This cover closes the thumb's swing gears in a prosthetic hand and also shuts the palm behind the thumb. From the swing axis and the top of the platform it stands on (26 × 28 mm): the gear box rises to 10.6 mm, the thumb's turning frame starts at 12.3 mm, and a post for one M2 screw ends at 8.6 mm, 12 mm to the thumb side and 2 mm behind the axis. On the axis a 5 mm spindle comes up out of the box and thins to 4 mm to carry the frame. The box's motor end, which starts 7.3 mm to the little-finger side and 5 mm behind the axis, rises to 15 mm; out of it the 10 mm motor stands up to 44 mm, its middle 13.5 mm to the little-finger side and 11 mm behind the axis. A sleeve of 8.3 mm radius turns with the thumb and needs room for a loop of leads behind it; the chassis plate stands 17.5 mm behind the axis, and a bracket 14 mm wide and 4.5 mm thick crosses at 50 mm; the knuckles' seats begin at 59 mm. The leads go through a grommet made for a 1.2 mm wall and a 3 mm hole, 19 mm up and 4.5 mm to the thumb side, where the chassis plate is cut away, and a 1.5 mm pin must be driven into the frame from behind at 16 mm; 200 a year, worn under a glove.

Only 1.7 mm is free between gear box and frame, so the roof is 1.1 mm thick, with 0.2 mm below it and 0.4 mm above. The hood follows the platform's outline, leans in by 1 mm toward the top and has a rounded upper edge, which is kinder to the glove.

From its back rises a wall 1.2 mm thick, as the grommet wants. It stands 10.9 mm from the swing axis at its slanted part, which leaves 2.6 mm behind the turning sleeve for the leads, then bends to run 0.2 mm in front of the chassis plate. It is cut out round the bracket with 0.25 mm of play.

A 3 mm hole lets the frame's pin in from behind, and a second one takes the grommet. The single screw sinks into a boss of 6.2 mm. Hood, wall and cut-outs in one piece would need a mould with slides, so at 200 a year I print it in PA12.

The part in CadQuery (millimetres):

```python
"""Swing cover, in the hand's coordinates: x toward the thumb side, y toward the back of the hand, z toward the fingers.
The swing axis stands at x 14, y -15, and the platform's top lies at z 58."""

import math
import cadquery as cq

MODULE = 0.6
TEETH = 25
WORM_D = 7
WHEEL_R = MODULE * TEETH / 2
CENTRES = WHEEL_R + WORM_D / 2
JOURNAL = 5.2  # from the worm's middle to its collar's face and to the cap
CAP_L = 2.6
NOSE = JOURNAL + CAP_L
MOTOR_Y = 13.5
MOTOR_RISE = 7  # from the worm's axis up to the gearmotor's face
PLAY = 0.25  # a side, round the bracket
SWING_X = 14
SWING_Y = -15
SWING_POSE = 4
CROSS_PIN_Z = 74
PIN_WAY = 3
FAIRING_WALL = 1.2
SWING_Z = 63  # the swing worm's axis
BRACKET_Z = (108, 112.5)
BRACKET_W = 13
PLATE_Z = (47.3, 51)
PALM_Z, PLATFORM_TOP, SWING_BOX_TOP, SWING_COVER_TOP = PLATE_Z[1], 58, 68.6, 69.9
PLATFORM_X, PLATFORM_Y, PLATFORM_R = (5.4, 31.5), (-26, 2), 13.5
WEB_Y = (2.5, 5.5)
WALL = 1.4
THUMB_SIDE_Y = -0.8
PALM_EDGE = [(5, PALM_Z - 1), (5, 67), (3.7, 70), (3.7, 82, 15), (-1, 96, 15), (-1.4, 108), (-0.7, 117)]  # x, z: the palm cover's edge beside the thumb
SWING_COVER_SCREW, SWING_POST_TOP = (26, -13), 66.6
WELL_R, WELL_ANGLE, WELL_BEND, WELL_TOP = 10.9, 51, 8, 116.7  # the wall behind the thumb: from the swing axis to its slanted part, that part's angle, its bend and its top
GROMMET_X, GROMMET_Z, GROMMET = 18.5, 77, (1.8, 3, 5, 0.8)  # for the thumb's leads in that wall: bore, groove, rims and their thickness
PALM_ROWS = [(PALM_Z, -24.2, 25.2, -25, 23.5, -0.5, 2.1, 2), (58, -25.6, 24.6, -24, 22.5, -2, 2.4, 2.1), (68, -28.3, 25, -23, 21.5, -4, 2.7, 2.3),
             (78, -31.2, 26.3, -21.6, 21, -6, 3, 2.5), (90, -34.6, 28.8, -19.5, 21, -8, 3.4, 2.7), (102, -38.7, 32, -17.2, 20.8, -8.5, 4, 2.9),
             (110, -40.9, 34.3, -15.6, 20.4, -8.5, 4.5, 3), (122, -41.5, 36.4, -14.2, 19.2, -8.5, 4.5, 3.4), (134, -41.5, 37.4, -14, 17, -8.5, 4.5, 3.8),
             (146, -41, 37.2, -14, 13.8, -8.5, 4.5, 3.8), (159, -40.9, 36, -14, 9.5, -8.5, 4.5, 3.6)]
CLEAR = {1.6: 1.8, 2: 2.4, 2.5: 2.9, 3: 3.4}  # ISO 273


def polar(r, degrees, about=(0, 0)):
    return about[0] + r * math.cos(math.radians(degrees)), about[1] + r * math.sin(math.radians(degrees))


def both(width, middle=0):
    return middle - width / 2, middle + width / 2


def slab(xs, ys, zs):
    """A box between three pairs of limits."""
    return cq.Workplane("XY", origin=(xs[0], ys[0], zs[0])).box(*(b - a for a, b in (xs, ys, zs)), centered=False)


def section(z, x0, x1, y0, y1, mid, front, back):
    """A closed curve at height z; fullness 2 is an ellipse, 6 nearly a rectangle."""
    x, half, edges = (x0 + x1) / 2, (x1 - x0) / 2, []
    for high, power in ((y1 - mid, back), (y0 - mid, front)):
        turns = [k * math.pi / 400 for k in range(401)]
        fine = [cq.Vector(x + half * math.copysign(abs(math.cos(t)) ** (2 / power), math.cos(t)), mid + high * round(math.sin(t), 9) ** (2 / power), z) for t in turns]
        run = [0]
        for a, b in zip(fine, fine[1:]):
            run.append(run[-1] + (b - a).Length)
        points = [fine[0]]
        for k in range(1, 14):
            s = run[-1] * k / 14
            i = sum(r <= s for r in run) - 1
            points.append(fine[i] + (fine[i + 1] - fine[i]) * ((s - run[i]) / (run[i + 1] - run[i])))
        points.append(fine[-1])
        ways = [cq.Vector(0, way * high, 0).normalized() * (run[-1] / 14) for way in (1, -1)]
        edges.append(cq.Edge.makeSpline(points, tangents=ways, parameters=list(range(15)), scale=False))
    return cq.Wire.assembleEdges(edges)


def body(rows, count=24):
    """A smooth solid along z through the rows, lofted at even steps so that it doesn't bulge between them."""
    steps = [math.hypot(b[0] - a[0], max(abs(v - u) for u, v in zip(a[1:5], b[1:5]))) for a, b in zip(rows, rows[1:])]
    rates = [[(v - u) / h for u, v in zip(a, b)] for a, b, h in zip(rows, rows[1:], steps)]
    slopes = [rates[0], *([2 * p * q / (p + q) if p * q > 0 else 0 for p, q in zip(a, b)] for a, b in zip(rates, rates[1:])), rates[-1]]
    wires = []
    for i in range(count):
        s, k = i * sum(steps) / (count - 1), 0
        while k < len(steps) - 1 and s > steps[k]:
            s, k = s - steps[k], k + 1
        t, h = s / steps[k], steps[k]
        wires.append(section(*[(1 + 2 * t) * (1 - t) ** 2 * a + t * (1 - t) ** 2 * h * p + t * t * (3 - 2 * t) * b + t * t * (t - 1) * h * q
                               for a, b, p, q in zip(rows[k], rows[k + 1], slopes[k], slopes[k + 1])]))
    return cq.Solid.makeLoft(wires)


def platform_outline(z, inset=0):
    (x0, x1), (y0, y1), r = PLATFORM_X, PLATFORM_Y, PLATFORM_R - inset
    return (
        cq.Workplane("XY", origin=(0, 0, z))
        .moveTo(x0, y0 + inset)
        .lineTo(x1 - inset - r, y0 + inset)
        .tangentArcPoint((r, r))
        .lineTo(x1 - inset, y1 - inset - r)
        .tangentArcPoint((-r, r))
        .lineTo(x0, y1 - inset)
        .close()
        .val()
    )


SWING_WORM = cq.Vector(SWING_X, SWING_Y + CENTRES, SWING_Z)
SWING_MOTOR = SWING_WORM + cq.Vector(-MOTOR_Y, 0, MOTOR_RISE)
SWING_SEAT = 3
WELL_Y = WEB_Y[0] - 0.2 - FAIRING_WALL


def thumb_well():
    """The wall that shuts the hand behind the thumb, from the palm cover's edge past the swing motor to the back cover."""
    def face(depth):
        """Its corners, so far behind the side that shows."""
        (x, y), back = polar(WELL_R + depth, WELL_ANGLE + 90, (SWING_X, SWING_Y)), WELL_Y + depth
        return [polar(-14, WELL_ANGLE, (x, y)), (x + (back - y) / math.tan(math.radians(WELL_ANGLE)), back), (40, back)]

    floor, (left, right) = SWING_BOX_TOP + 0.2, both(BRACKET_W + 1 + 2 * PLAY, SWING_X - 0.5)
    front, rear, middle = face(0), face(FAIRING_WALL), (floor + WELL_TOP) / 2
    well = (
        cq.Workplane("XY", origin=(0, 0, floor))
        .polyline([*front, *rear[::-1]])
        .close()
        .extrude(WELL_TOP - floor)
        .edges(cq.selectors.NearestToPointSelector((*front[1], middle)))
        .fillet(WELL_BEND)
        .edges(cq.selectors.NearestToPointSelector((*rear[1], middle)))
        .fillet(WELL_BEND + FAIRING_WALL)
        .union(slab((SWING_X, 40), (THUMB_SIDE_Y - 1.5, WELL_Y), (floor, SWING_COVER_TOP)))
    )

    edge = [(c[0] + 0.3, c[1]) for c in PALM_EDGE[-3:]]
    limits = (
        cq.Workplane("XZ", origin=(0, WEB_Y[1], 0))
        .polyline([(3.3, floor), (3.3, 84), *edge, (41, PALM_EDGE[-1][1]), (41, floor)])
        .close()
        .extrude(30)
        .edges(cq.selectors.NearestToPointSelector((edge[0][0], WEB_Y[1] - 15, edge[0][1])))
        .fillet(PALM_EDGE[-3][2])
    )
    return (
        well.intersect(limits)
        .cut(slab((left, right), (SWING_Y, WEB_Y[1]), (BRACKET_Z[0] - PLAY, WELL_TOP + 1)))
        .union(slab((left - FAIRING_WALL, left), (SWING_Y + 7.5, WELL_Y + FAIRING_WALL), (BRACKET_Z[0], WELL_TOP)))  # it runs on beside the bracket
        .intersect(cq.Workplane(obj=palm(WALL + 0.5)))
    )


def palm(inset):
    rows = [(z, x0 + inset, x1 - inset, y0 + inset, y1 - inset, *rest) for z, x0, x1, y0, y1, *rest in PALM_ROWS]
    rows[0], rows[-1] = (rows[0][0] - 0.3, *rows[0][1:]), (rows[-1][0] + 0.3, *rows[-1][1:])
    return body(rows, 20)


outside = cq.Solid.makeLoft([platform_outline(PLATFORM_TOP), platform_outline(SWING_COVER_TOP, 1)], True)
inside = cq.Solid.makeLoft([platform_outline(PLATFORM_TOP, 1.3), platform_outline(SWING_BOX_TOP + 0.2, 2.2)], True)

cover = (
    cq.Workplane(obj=outside)
    .faces(">Z")
    .edges("not <X")
    .fillet(1.5)
    .cut(cq.Workplane(obj=inside))
    .union(slab((PLATFORM_X[0], PLATFORM_X[0] + 1), (PLATFORM_Y[0] + 1.1, SWING_Y - 4.5), (PLATFORM_TOP, SWING_BOX_TOP + 0.3)))
    .cut(slab((0, SWING_X + NOSE + 0.3), (SWING_WORM.y - 6, 5), (PLATFORM_TOP, SWING_BOX_TOP + 0.2)))
    .union(thumb_well())
    .cut(slab((0, SWING_MOTOR.x + 6.5), (SWING_WORM.y - 6.3, 5), (PLATFORM_TOP, SWING_MOTOR.z + SWING_SEAT + 0.3)))
    .cut(slab((0, PLATFORM_X[0]), (SWING_Y, 5), (PLATFORM_TOP, SWING_MOTOR.z + SWING_SEAT + 0.3)))
)

spindle = cq.Workplane("XY", origin=(SWING_X, SWING_Y, SWING_BOX_TOP)).circle(6 / 2).extrude(3)
pin_way = (
    cq.Workplane(cq.Plane(origin=(SWING_X, SWING_Y, CROSS_PIN_Z), normal=(*polar(1, 90 + SWING_POSE), 0)))
    .circle(PIN_WAY / 2)
    .extrude(20)
)  # the spindle's pin goes in here
grommet = cq.Workplane("XZ", origin=(GROMMET_X, WELL_Y - 1, GROMMET_Z)).circle(GROMMET[1] / 2).extrude(-4)
cover = cover.cut(spindle).cut(pin_way).cut(grommet)

cover = (
    cover.union(cq.Workplane("XY", origin=(*SWING_COVER_SCREW, SWING_POST_TOP)).circle(6.2 / 2).extrude(2.5))
    .cut(cq.Workplane("XY", origin=(*SWING_COVER_SCREW, SWING_POST_TOP)).circle(CLEAR[2] / 2).extrude(1.5))
    .cut(cq.Workplane("XY", origin=(*SWING_COVER_SCREW, SWING_POST_TOP + 1.5)).circle(4.3 / 2).extrude(3.5))
)

result = cover
```
